Rear half of a small tilting camera's barrel, which must also cool the image board. Datum: barrel axis x, y aft, z up; mm.
- Front half: meets it at y 0; 21 outside, x -20 to 13.
- Image board: rear face at y 4.5, sheds 1 W, with a soft pad 9 x 3 x 1 behind it.
- Two 1.7 x 6 screws from behind at (x, z) = (-10, -5) and (2.4, 5) pass the board into the front half. Their heads are 3.2 across.
- Right end, x -20: a cap 18.7 across and 1 thick, carrying a disc 17 across and 1.5 thick on its inner side.
- Left end: a motor 14.5 across from x 8, on a bulkhead 18.1 across.
- A bracket passes behind the barrel at y 12.
- The camera is swung by a motor of 0.0025 N m, so weight counts.
- Air up to 45 °C, damp. 2,000 a year.

One watt in a closed barrel needs a way out, and a plastic wall would hold it in. I make this half of aluminium. Milling it from solid 2,000 times would waste time and metal, so it is die-cast in A380, with 1.2 mm walls to keep it light, then painted.

A rib runs from one screw boss to the other. If it ended at y 5.5, it would leave exactly the pad's 1 mm behind the board. That is too much: the pad would not be squeezed, and an air gap of only 0.05 mm would add some 60 °C. So the rib ends at y 5.3, which presses the pad to 0.8 mm. At 6 W/mK the pad then costs about 5 °C. The outer surface, 1,090 mm², should then run some 30 °C above moving air, at an assumed 30 W/m²K. In still air it will be hotter, and that is to be tested.

The bosses press on the board at y 4.5. The screw heads sink in tapered wells cast from outside, 3.4 mm wide at the floor, so nothing reaches toward the bracket. The 2 mm holes in the wells' floors are drilled.

The right end has a rebate and a ledge for the cap, wide enough for the disc to pass. Both faces of the ledge and the half's two end faces lie along the die's draw, and without draft they would drag. So they lean by 1°, which takes up to 0.2 mm off each toward the seam. The ledge is still 0.6 mm thick there.

The part in CadQuery (millimetres):

```python
"""Camera back. An aluminium casting: the camera's heat sink."""

import math
import cadquery as cq

BARREL_R = 10.5
BARREL_HALF = 20
BARREL_SEAM = 13
THIN = 1.2
END_CAP_SEAT = 9.5
END_CAP_T = 1
CAMERA_SCREWS, CAMERA_BOARD_Y, CAMERA_SEAT = ((-10, -5), (2.4, 5)), 3.5, 5.7
HEAT_PAD = (9, 3, 1)  # the image board's heat goes through a soft pad into the aluminium back
PAD_SQUEEZE = 0.2  # the rib presses the pad by this, so that no air gap is left
END_DRAFT = 1  # the end faces and the cap's ledge lean by this, to leave the die
BORE_R = BARREL_R - THIN


def slope(angle):
    return math.tan(math.radians(angle))


def pins(points, d, end, angle=0):
    """Round bosses or core pins, d across at the barrel's crown, drawn down to the level y = end."""
    row = cq.Workplane("XZ", origin=(0, BARREL_R, 0)).pushPoints(points).circle(d / 2)
    return row.extrude(BARREL_R - end, taper=angle)


def about_x(points):
    """A profile of (x, radius), revolved about the tilt axis."""
    profile = cq.Workplane("XY").polyline([(x, -r) for x, r in points]).close()
    return profile.revolve(360, (0, 0, 0), (1, 0, 0))


def leaning(start, end):
    """All of the back half that lies from start to end along x, narrowing toward the seam."""
    reach = BARREL_R + 1
    lean = reach * slope(END_DRAFT)
    return (
        cq.Workplane("XY")
        .polyline([(start + lean, 0), (end - lean, 0), (end, reach), (start, reach)])
        .close()
        .extrude(reach, both=True)
    )


def half_barrel():
    """The back half of the camera's tube, with the rebate for the end cap."""
    end, seat = -BARREL_HALF, END_CAP_T - BARREL_HALF
    tube = about_x([(end, END_CAP_SEAT), (end, BARREL_R - 0.3), (end + 0.3, BARREL_R), (BARREL_SEAM, BARREL_R), (BARREL_SEAM, BORE_R),
                    (seat + 0.5, BORE_R), (seat + 0.5, END_CAP_SEAT)])
    # The cap's ledge covers the step between rebate and bore
    ledge = about_x([(seat, BORE_R - 0.7), (seat, BARREL_R - THIN / 2), (seat + 1, BARREL_R - THIN / 2), (seat + 1, BORE_R - 0.7)])
    return tube.intersect(leaning(end, BARREL_SEAM)).union(ledge.intersect(leaning(seat, seat + 1)))


PEDESTAL_Y = CAMERA_BOARD_Y + 1 + HEAT_PAD[2] - PAD_SQUEEZE
SCREW_LINE = cq.Vector(*CAMERA_SCREWS[1]) - cq.Vector(*CAMERA_SCREWS[0])
PEDESTAL = cq.Vector(*CAMERA_SCREWS[0]) + SCREW_LINE * 0.5
CAST_DRAFT, CAST_FILLET, CAST_CLEAR = 3, 0.6, 2  # the screws' holes are drilled

wall = about_x([(-BARREL_HALF, 0), (-BARREL_HALF, BARREL_R - THIN / 2), (BARREL_SEAM, BARREL_R - THIN / 2), (BARREL_SEAM, 0)])

# a rib from boss to boss
rib = (
    cq.Workplane("XZ", origin=(0, BARREL_R, 0))
    .center(PEDESTAL.x, PEDESTAL.y)
    .slot2D(SCREW_LINE.Length, HEAT_PAD[1] + 0.6, math.degrees(math.atan2(SCREW_LINE.y, SCREW_LINE.x)))
    .extrude(BARREL_R - PEDESTAL_Y, taper=CAST_DRAFT)
    .intersect(wall)
)

shell = (
    half_barrel()
    .union(rib)
    .edges()
    .filter(lambda e: e.geomType() != "LINE" and e.Center().y > PEDESTAL_Y + 1 and abs(e.Center().x) < BARREL_SEAM - 1)
    .fillet(CAST_FILLET)
)
shell = (
    shell.union(pins(CAMERA_SCREWS, 6.4, CAMERA_BOARD_Y + 1, CAST_DRAFT).intersect(wall))
    .cut(pins(CAMERA_SCREWS, 3.9, CAMERA_SEAT, CAST_DRAFT))
    .cut(pins(CAMERA_SCREWS, CAST_CLEAR, 0))
)

result = shell
```
